We need the base of an indoor SCARA robot, 500 a year. Datum: shoulder axis, mounting face z = 0, arm toward +y; millimetres.

- Table: four M8 at x ±75, y 32.5 and −117.5.
- Shoulder gear unit, seated at z 163: flange 134, spigot 106 reaching 18 down, six M6 on a 120 circle from 30° off +x, 5 mm dowel at 60°.
- Its motor, 80 square, hangs to z 19 and is plugged from the front.
- Two M16 stop posts, shank 24 long with its top 3.5 unthreaded, at radius 86.5, ±149° from +y. Each takes sideways blows of 35 kN or more.
- Conduit fitting M40 at y −111, earth screw M4 below it.
- Rear panel 116 × 152, centred at z 89; M4 at x ±50, z 29 and 159.
- Front panel 98 × 136, centred at z 80; M4 at x ±42, z 20 and 140.
- User's fittings on the roof: two M4 at x ±53, y −126.

Footprint at most 200 × 300. Loads: 175 N m tilting, 137 N m turning.

The base is a box around a motor, open at front, rear and top. One sand core forms the room and all three openings, and 500 a year suits a sand pattern. A356 is cast with 6 mm side walls and 8 mm end walls, parted along the middle and drafted both ways.

The roof is 12 mm thick. Under the gear's 3 mm deep spot face it is lowered inside, so the M6 threads keep their full 12 mm. The underside is relieved 5 mm deep over 86 mm, so the base stands on two milled soles and not on its middle.

The stop posts screw into bosses 26 mm deep. A 35 kN blow spread over 20.5 mm of M16 thread is 107 MPa of mean pressure, before the post's tipping is added, so this has to be tested. Bosses also back the panel screws below the roof. Cut edges that a hand meets are broken 0.4 mm.

The model, in FreeCAD:

```python
"""Base."""

import math

import FreeCAD as App
import Part
from FreeCAD import Vector

UP, DOWN, FRONT, REAR, RIGHT = Vector(0, 0, 1), Vector(0, 0, -1), Vector(0, 1, 0), Vector(0, -1, 0), Vector(1, 0, 0)
PITCH = {3: 0.5, 4: 0.7, 5: 0.8, 6: 1, 8: 1.25, 10: 1.5, 16: 2}  # ISO metric coarse
CLEAR = {3: 3.4, 4: 4.5, 5: 5.5, 6: 6.6, 8: 9, 10: 11}  # ISO 273 medium
LEAD_IN = 0.5
EDGE_BREAK = 0.4  # on the cut edges of castings that a hand meets
STOCK = 2  # on the machined faces of castings
DRAFT = math.tan(math.radians(2))


class Holes:
    def __init__(self, kind, d, depth, at, way):
        self.kind, self.d, self.depth, self.at, self.way = kind, d, depth, at, way


def circle_of(pcd, count, z, start=0, centre=(0, 0)):
    turns = [math.radians(start + 360 * k / count) for k in range(count)]
    return [(centre[0] + pcd / 2 * math.cos(t), centre[1] + pcd / 2 * math.sin(t), z) for t in turns]


def both_sides(x, ys, z):
    return [(side * x, y, z) for y in ys for side in (1, -1)]


def at_height(points, z):
    return [(p[0], p[1], z) for p in points]


def drilled_depth(holes):
    """How deep the full diameter of the drill goes."""
    return holes.depth + {"blind": 2 * PITCH.get(holes.d, 0), "ream": 1}.get(holes.kind, 0)


RING_SUNK = 3  # the shoulder's housing stands in a spot face of the base


class J1:
    flange_d, mount_pcd, mount_dowel_at, spigot_d = 134, 120, 60, 106
    dowel = 5


BASE_HALF, BASE_FRONT, BASE_REAR, BASE_HEIGHT = 64, 74, -145, 166
BASE_CHAMFER, BASE_CORNER, BASE_REAR_CORNER, BASE_NOSE = (5, 14), 14, 3, 8
BASE_WALL, BASE_END_WALL, BASE_ROOF, BASE_FLOOR = 6, 8, 12, 11
FOOT_HALF, FOOT_THICK, FOOT_CORNERS, FOOT_EDGE, FOOT_PATTERN, FOOT_FIRST = 87, 13, (22, 14), 1.5, 150, 32.5
RELIEF_HALF, RELIEF_DEPTH, RELIEF_CORNER = 43, 5, 4
REAR_WINDOW, REAR_LUG, FRONT_WINDOW = (54, 17, 152), (43, 36), (35, 20, 132)
CONDUIT_Y = -111
CONDUIT_THREAD = 40
J1_STOP_RADIUS = 86.5
J1_STOP_ANGLE = 149
BUFFER_THREAD = 16
BUFFER_RUN_OUT = 3.5
BUFFER_BOSS = (30, 26)
J1_STOPS = both_sides(J1_STOP_RADIUS * math.sin(math.radians(J1_STOP_ANGLE)), [J1_STOP_RADIUS * math.cos(math.radians(J1_STOP_ANGLE))], BASE_HEIGHT)
FOOT_HOLES = Holes("drill", CLEAR[8], FOOT_THICK + 1, both_sides(FOOT_PATTERN / 2, (FOOT_FIRST, FOOT_FIRST - FOOT_PATTERN), 0), DOWN)
FOOT_SEATS = Holes("flat", 14, 4, at_height(FOOT_HOLES.at, FOOT_THICK), UP)
RING_SEAT = BASE_HEIGHT - RING_SUNK
BASE_RING_SEAT = Holes("flat", J1.flange_d + 2, RING_SUNK, [(0, 0, BASE_HEIGHT)], UP)
BASE_BORE = Holes("bore", J1.spigot_d, BASE_ROOF, [(0, 0, RING_SEAT)], UP)
BASE_CONDUIT_HOLE = Holes("drill", CONDUIT_THREAD + 0.5, BASE_ROOF, [(0, CONDUIT_Y, BASE_HEIGHT)], UP)
BASE_GEAR_HOLES = Holes("tap", 6, BASE_ROOF, circle_of(J1.mount_pcd, 6, RING_SEAT, 30), UP)
BASE_GEAR_DOWEL = Holes("ream", J1.dowel, 7, circle_of(J1.mount_pcd, 1, RING_SEAT, J1.mount_dowel_at), UP)
BASE_STOP_SEATS = Holes("flat", BUFFER_THREAD + 0.2, BUFFER_RUN_OUT, J1_STOPS, UP)
BASE_STOP_HOLES = Holes("tap", BUFFER_THREAD, BUFFER_BOSS[1] - BUFFER_RUN_OUT, at_height(J1_STOPS, BASE_HEIGHT - BUFFER_RUN_OUT), UP)
BASE_USER_HOLES = Holes("tap", 4, BASE_ROOF, both_sides(53, [-126], BASE_HEIGHT), UP)
BASE_EARTH_HOLE = Holes("tap", 4, BASE_FLOOR - RELIEF_DEPTH, [(0, CONDUIT_Y, RELIEF_DEPTH)], DOWN)  # its screw is reached through the conduit's hole
REAR_HOLES = Holes("blind", 4, 8, [(x, BASE_REAR, z) for x in (-50, 50) for z in (29, 159)], REAR)
FRONT_HOLES = Holes("blind", 4, 8, [(x, BASE_FRONT, z) for x in (-42, 42) for z in (20, 140)], FRONT)


def drilled(part, holes, mouth=0):
    """The part with a set of holes cut from it; mouth is a chamfer on their edges."""
    way = holes.way
    depth = holes.depth + (1 if holes.kind in ("drill", "tap", "bore") else 0)
    mouth = LEAD_IN if holes.kind in ("bore", "seat") else mouth
    tools = []
    for p in holes.at:
        p = Vector(*p)
        hole = Part.makeCylinder(holes.d / 2, depth + LEAD_IN, p - way * depth, way)
        if mouth:
            hole = hole.fuse(Part.makeCone(holes.d / 2, holes.d / 2 + mouth + LEAD_IN, mouth + LEAD_IN, p - way * mouth, way))
        if holes.kind in ("blind", "ream"):
            drill = holes.d - PITCH[holes.d] if holes.kind == "blind" else holes.d - 0.2
            deep = drilled_depth(holes)
            hole = hole.fuse(Part.makeCylinder(drill / 2, deep, p - way * deep, way))
        tools.append(hole)
    return part.cut(tools).removeSplitter()


def rounded_polygon(points, up=FRONT):
    """A face from corners (u, v) or (u, v, radius), with u along x and v along up."""
    at = [RIGHT * p[0] + up * p[1] for p in points]
    corners = []
    for k, p in enumerate(points):
        start = middle = end = at[k]
        if len(p) > 2:
            back = (at[k - 1] - at[k]).normalize()
            on = (at[(k + 1) % len(at)] - at[k]).normalize()
            half = back.getAngle(on) / 2
            start = at[k] + back * (p[2] / math.tan(half))
            middle = at[k] + (back + on).normalize() * (p[2] / math.sin(half) - p[2])
            end = at[k] + on * (p[2] / math.tan(half))
        corners.append((start, middle, end, len(p) > 2))
    edges = []
    last = corners[-1][2]
    for start, middle, end, is_round in corners:
        if (start - last).Length > 1e-6:
            edges.append(Part.LineSegment(last, start).toShape())
        if is_round:
            edges.append(Part.Arc(start, middle, end).toShape())
        last = end
    return Part.Face(Part.Wire(edges))


def mirrored(half):
    """Corners from the centre line round to the centre line, and their mirror image."""
    return half + [(-p[0], *p[1:]) for p in half[::-1] if p[0]]


def prism(face, way, low, high):
    return face.translated(way * low).extrude(way * (high - low))


def is_flat(face, way):
    return isinstance(face.Surface, Part.Plane) and abs(face.Surface.Axis.dot(way)) > 0.99999


def faces_at(part, level):
    """The level faces at one height, the largest last."""
    return sorted([f for f in part.Faces if is_flat(f, UP) and abs(f.CenterOfMass.z - level) < 0.1], key=lambda f: f.Area)


def edge_break(part, edge, way):
    """What the chamfer mill takes off a line or arc of a face of the part that looks toward way."""
    first, last = edge.ParameterRange
    middle = (first + last) / 2
    start, out, reach = edge.valueAt(first), way.cross(edge.tangentAt(first)), EDGE_BREAK + LEAD_IN
    metal = edge.valueAt(middle) - way.cross(edge.tangentAt(middle)) * EDGE_BREAK - way * 0.1
    if not part.isInside(metal, 1e-6, False):
        out = out * -1
    corners = [start - out * reach + way * LEAD_IN, start + (out + way) * LEAD_IN, start + out * LEAD_IN - way * reach]
    profile = Part.Face(Part.makePolygon(corners + corners[:1]))
    if isinstance(edge.Curve, Part.Circle):
        return profile.revolve(edge.Curve.Center, edge.Curve.Axis, math.degrees(last - first))
    return profile.extrude(edge.valueAt(last) - start)


def roofed(level, half, way=1):
    """Corners of a face that carries machining stock, drafted from the parting in the middle."""
    return [(0, level + way * (STOCK * 0.75 + half * DRAFT * 0.6)), (half - 1, level + way * STOCK * 0.75), (half, level)]


def base_plan(half, front_r, rear_r):
    front, rear = roofed(BASE_FRONT, half - front_r), roofed(BASE_REAR, half - rear_r, -1)
    return rounded_polygon(mirrored([*front, (half, BASE_FRONT, front_r), (half, BASE_REAR, rear_r), *rear[::-1]]))


def window(half, low, high, lug=None):
    """A cored opening in an end wall; its sills are drafted from the parting."""
    rise = half * DRAFT
    side = [(lug[0], low, 4), (lug[0], lug[1], 4), (half, lug[1] + 1, 3)] if lug else [(half, low, 6)]
    return rounded_polygon(mirrored([(0, low - rise), *side, (half, high, 6), (0, high + rise)]), UP)


def base_core():
    """The room inside the base and its openings."""
    inner, reach = BASE_HALF - BASE_WALL, 2 * STOCK
    core = Part.makeBox(2 * inner, BASE_FRONT - BASE_REAR - 2 * BASE_END_WALL, BASE_HEIGHT - BASE_ROOF - BASE_FLOOR,
                        Vector(-inner, BASE_REAR + BASE_END_WALL, BASE_FLOOR))
    bosses = []
    for x, y, z in REAR_HOLES.at + FRONT_HOLES.at:  # bosses behind the panel screws
        if z < BASE_HEIGHT - BASE_ROOF:
            width = inner - abs(x) + 6
            low = inner - width if x > 0 else -inner
            bosses.append(Part.makeBox(width, 28, 28, Vector(low, y - 14, z + (8 if z > 100 else -8) - 14)))
    for x, y, z in J1_STOPS:  # and under the buffers
        width = inner - abs(x) + BUFFER_BOSS[0] / 2
        low = inner - width if x > 0 else -inner
        bosses.append(Part.makeBox(width, *BUFFER_BOSS, Vector(low, y - BUFFER_BOSS[0] / 2, z - BUFFER_BOSS[1])))
    for boss in bosses:
        core = core.cut(boss)
    core = core.removeSplitter()
    core = core.makeFillet(2.5, core.Edges)
    core = core.cut(Part.makeCone(J1.mount_pcd / 2 + 6, J1.mount_pcd / 2 + 9, RING_SUNK, Vector(0, 0, RING_SEAT - BASE_ROOF))).removeSplitter()  # the roof keeps its thickness under the spot face
    for opening in (
        prism(window(*REAR_WINDOW, REAR_LUG), FRONT, BASE_REAR - reach, BASE_REAR + 2 * BASE_END_WALL),
        prism(window(*FRONT_WINDOW), FRONT, BASE_FRONT - 2 * BASE_END_WALL, BASE_FRONT + reach),
        Part.makeCylinder(J1.spigot_d / 2 - STOCK, 2 * BASE_ROOF + reach, Vector(0, 0, BASE_HEIGHT - 2 * BASE_ROOF)),
    ):
        core = core.fuse(opening).removeSplitter()
    return core


def base_blank():
    """The outside of the base as cast, parted at x = 0."""
    sole, crown = roofed(0, FOOT_HALF, -1), roofed(BASE_HEIGHT, BASE_HALF - BASE_CHAMFER[0])
    lean = (FOOT_HALF - BASE_HALF) * DRAFT / 2
    end = mirrored([*sole, (FOOT_HALF, FOOT_THICK - lean), (BASE_HALF, FOOT_THICK + lean, 3), (BASE_HALF, BASE_HEIGHT - BASE_CHAMFER[1]), *crown[::-1]])
    blank = prism(base_plan(BASE_HALF, BASE_CORNER, BASE_REAR_CORNER), UP, FOOT_THICK, BASE_HEIGHT + 10)
    blank = blank.fuse(prism(base_plan(FOOT_HALF, *FOOT_CORNERS), UP, -10, FOOT_THICK + 4)).removeSplitter()
    blank = blank.common(prism(rounded_polygon(end, UP), FRONT, BASE_REAR - 10, BASE_FRONT + 10)).removeSplitter()
    edges = [e for e in blank.Edges
             if isinstance(e.Curve, Part.Line) and abs(e.tangentAt(e.FirstParameter).y) > 0.99999
             and abs(e.CenterOfMass.x) > FOOT_HALF - 1 and e.CenterOfMass.z > FOOT_THICK / 2]
    return blank.makeFillet(FOOT_EDGE, edges)  # it runs on round the foot's corners


def base_milled():
    side = Part.makeBox(2 * FOOT_HALF + 2, BASE_FRONT - BASE_REAR, BASE_HEIGHT, Vector(-FOOT_HALF - 1, BASE_REAR, 0))
    nose = [e for e in side.Edges if e.CenterOfMass.y > BASE_FRONT - 0.1 and e.CenterOfMass.z > BASE_HEIGHT - 0.1]
    side = side.makeFillet(BASE_NOSE, nose)
    relief = mirrored([(RELIEF_HALF, -5), (RELIEF_HALF, RELIEF_DEPTH, RELIEF_CORNER)])
    base = base_blank().common(side).removeSplitter()  # the four milled faces
    base = base.cut(base_core()).removeSplitter()
    base = base.cut(prism(rounded_polygon(relief, UP), FRONT, BASE_REAR - 1, BASE_FRONT + 1)).removeSplitter()
    return base.Solids[0]


def panel_seat(part, way):
    return max([f for f in part.Faces if is_flat(f, way)], key=lambda f: f.CenterOfMass.dot(way))


def seat_edges(part, way):
    """The square edges round a panel's seat: the relief, the feet's tops with their coves, and the roof's slopes."""
    relief, feet, slopes = [], [], []
    for e in panel_seat(part, way).OuterWire.Edges:
        middle = e.valueAt((e.FirstParameter + e.LastParameter) / 2)
        if abs(middle.x) < RELIEF_HALF + 1 and 0 < middle.z < FOOT_THICK:
            relief.append(e)
        elif FOOT_THICK < middle.z < FOOT_THICK + 3 and e.Length > 2:
            feet.append(e)
        elif BASE_HEIGHT - BASE_CHAMFER[1] / 2 < middle.z < BASE_HEIGHT - 1:
            slopes.append(e)
    return relief + feet + slopes


milled = base_milled()
base = milled
for way in (FRONT, REAR):  # the edges of the windows
    seat = panel_seat(base, way)
    outer = seat.OuterWire
    base = base.makeChamfer(EDGE_BREAK, [e for w in seat.Wires if not w.isSame(outer) for e in w.Edges])
for holes in (BASE_RING_SEAT, BASE_BORE, BASE_CONDUIT_HOLE, FOOT_HOLES, BASE_GEAR_HOLES, BASE_GEAR_DOWEL, BASE_STOP_SEATS, BASE_STOP_HOLES,
              BASE_EARTH_HOLE, REAR_HOLES, FRONT_HOLES):
    base = drilled(base, holes)
for holes in (FOOT_SEATS, BASE_USER_HOLES):
    base = drilled(base, holes, EDGE_BREAK)
rims = [*faces_at(base, 0), faces_at(base, BASE_HEIGHT)[-1]]
base = base.makeChamfer(EDGE_BREAK, [e for face in rims for e in face.OuterWire.Edges])  # round both soles and the open part of the roof
for way in (FRONT, REAR):
    for edge in seat_edges(milled, way):
        base = base.cut(edge_break(milled, edge, way)).removeSplitter()

result = base
Part.show(result)
```
